Each large joint of a robot arm needs a cover over its circuit board. It must seal to IP54 from 0 to 50 °C and come off for service. The joint's barrel is 116 mm across and ends in a flat rim that slopes by 21°, rising toward 0°, and crosses the axis 2.1 mm above the board's top. A foam ring of 2.5 mm cord lies on this rim, 56.65 mm from the axis.

Four M3 threaded posts stand at 49 mm radius: 25 mm above the board at 45° and 315°, and 10 mm at 135° and 225°. Their screws take 0.4 N m, and each has a nylon sealing washer under its head, 6 mm across and 0.5 mm thick. Wires arch up to 23 mm above the board, the highest of them 41 mm from the axis near 90°. 9,000 a year; the cover is what people see first, and they bump into it.

Polypropylene is cheap, tough when bumped and quick to mould, which suits 9,000 a year. It must be an impact copolymer, since the plain grade turns brittle near 0 °C. The wall is 2.2 mm, but toward the rim it thickens to 3.1 mm, to reach over the foam ring. Outside, the sides have 6° of draft. The top tilts by 9°, the same way as the rim, and its inside is 23.7 mm above the board on the axis, so the wires just fit under it.

Polypropylene grows a lot: from 20 to 50 °C the 116 mm gain about 0.5 mm. A seal squeezed sideways would feel that, so the lid presses the foam ring down on the rim instead, from 2.5 to 1.8 mm, and growth mostly slides it. The lip laps the barrel with 0.5 mm of play. Sixteen small ribs form the groove's inner side; a second full wall would make a thick spot that sinks.

At each post a notch, open to the lid's edge, brings the wall down onto the post's end. The screw then clamps solid plastic and can't bend the cover, and the posts set the squeeze.

CAD program (CadQuery, mm):

```python
"""Large lid. z runs up the joint's axis from its output end: the board's top is at z = 101.1, and 0° points along x."""

from math import cos, radians, sin, tan
import cadquery as cq

CLEAR = {3: 3.4}
BOARD, BOARD_GAP = 1.6, 6
LID_WALL, LID_LIP, LID_LIP_HIGH, LID_NOTCH = 2.2, 2.5, 5.2, 6.6
LID_CORD, LID_CORD_SQUEEZED, LID_CORD_IN = 2.5, 1.8, 1.35  # its middle lies so far inside the barrel's skin
RIM_LAP, LID_PLAY, LID_HOVER = 1.2, 0.5, 0.5  # the lip laps the barrel, with play; the groove's outer edge stays so far over the rim, and its ribs twice as far
GROOVE_RIBS, GROOVE_RIB, GROOVE_DRAFT = 16, (0.8, 1), 0.6  # deep and wide at the tip


class LARGE:
    """A group of named sizes."""

    r = 58
    rim, slant, top, tilt, lid_draft, lid_edge = 102, 21, 127, 9, 6, 9
    post_r, posts = 49, {45: 25, 135: 10, 225: 10, 315: 25}
    plate_z, plate = 88.5, 5
    # levels that follow from the stack
    plate_top = plate_z + plate
    board_z = plate_top + BOARD_GAP
    board_top = board_z + BOARD


def slope(angle):
    return tan(radians(angle))


def polar(r, angle, z=0):
    return (r * cos(radians(angle)), r * sin(radians(angle)), z)


def slanted(z, angle):
    a = radians(angle)
    return cq.Plane(origin=(0, 0, z), xDir=(cos(a), 0, sin(a)), normal=(-sin(a), 0, cos(a)))


def space_over(plane):
    return cq.Workplane(plane).rect(400, 400).extrude(200)


def lid_cone(j, r, draft, top, edge=0):
    """A drafted plug of radius r at the rim, from well under the rim up to the plane top."""
    reach = j.r
    cone = cq.Solid.makeCone(
        r + reach * slope(draft), r - reach * slope(draft), 2 * reach,
        pnt=cq.Vector(j.r * slope(j.slant) * slope(draft), 0, j.rim - reach))
    plug = cq.Workplane(obj=cone).cut(space_over(top))
    if edge:
        plug = plug.faces(">Z").edges().fillet(edge)
    return plug


def lid_notches(j, wall=0):
    """The screws' notches, open to the lid's edge; with wall, their backs."""
    cuts = cq.Workplane()
    wide = LID_NOTCH + 2 * wall
    for angle, post in j.posts.items():
        cuts.add(
            cq.Workplane("XY", origin=(0, 0, j.board_top + post + LID_WALL - wall))
            .transformed(rotate=(0, 0, angle))
            .center(j.post_r + 10, 0)
            .slot2D(20 + wide, wide)
            .extrude(20, taper=-3)
        )
    return cuts


def lid_skin(j):
    return (
        lid_cone(j, j.r + 1, j.lid_draft, slanted(j.top, j.tilt), j.lid_edge)
        .cut(lid_notches(j))
        .intersect(space_over(slanted(j.rim + 1, j.slant)))
        .union(lid_cone(j, j.r + LID_LIP, 1.5, slanted(j.rim + LID_LIP_HIGH, j.slant), 1.2))
        .intersect(space_over(slanted(j.rim, j.slant)))
    )


def over_rim(j, high):
    return slanted(j.rim + RIM_LAP + high / cos(radians(j.slant)), j.slant)


def groove_ribs(j):
    """They run down the wall, and their tips stand inside the ring."""
    inside = j.r - LID_CORD_IN - LID_CORD / 2
    deep, wide = GROOVE_RIB
    growth = 2 * j.r * slope(GROOVE_DRAFT)
    ribs = cq.Workplane()
    for k in range(GROOVE_RIBS):
        angle = (k + 0.5) * 360 / GROOVE_RIBS
        rim = j.rim + RIM_LAP + polar(inside, angle)[0] * slope(j.slant)
        ribs.add(
            cq.Workplane("XY", origin=(0, 0, rim + 2 * LID_HOVER))
            .transformed(rotate=(0, 0, angle))
            .center(inside - deep / 2, 0)
            .rect(deep, wide)
            .workplane(offset=j.r)
            .rect(deep + growth, wide + growth)
            .loft(ruled=True)
        )
    return ribs


def lid_room(j):
    middle = j.r - LID_CORD_IN
    return (
        lid_cone(j, j.r + 1 - LID_WALL, j.lid_draft, slanted(j.top - LID_WALL, j.tilt), j.lid_edge - LID_WALL)
        .intersect(lid_cone(j, middle - LID_CORD / 2, 1, slanted(j.top, j.tilt)))
        .cut(lid_notches(j, LID_WALL))
        .intersect(space_over(slanted(j.rim + 1, j.slant)))
        .union(lid_cone(j, middle + LID_CORD / 2, 1, over_rim(j, LID_CORD_SQUEEZED)))
        .union(lid_cone(j, j.r + LID_PLAY, 1, over_rim(j, LID_HOVER)))
        .cut(groove_ribs(j))
    )


def lid_screw_seats(j):
    return [polar(j.post_r, angle, j.board_top + post + LID_WALL) for angle, post in j.posts.items()]


j = LARGE

screw_holes = cq.Workplane("XY").pushPoints(lid_screw_seats(j)).cylinder(2 * LID_WALL + 1, CLEAR[3] / 2)
cover = lid_skin(j).cut(lid_room(j)).cut(screw_holes)

result = cover
```
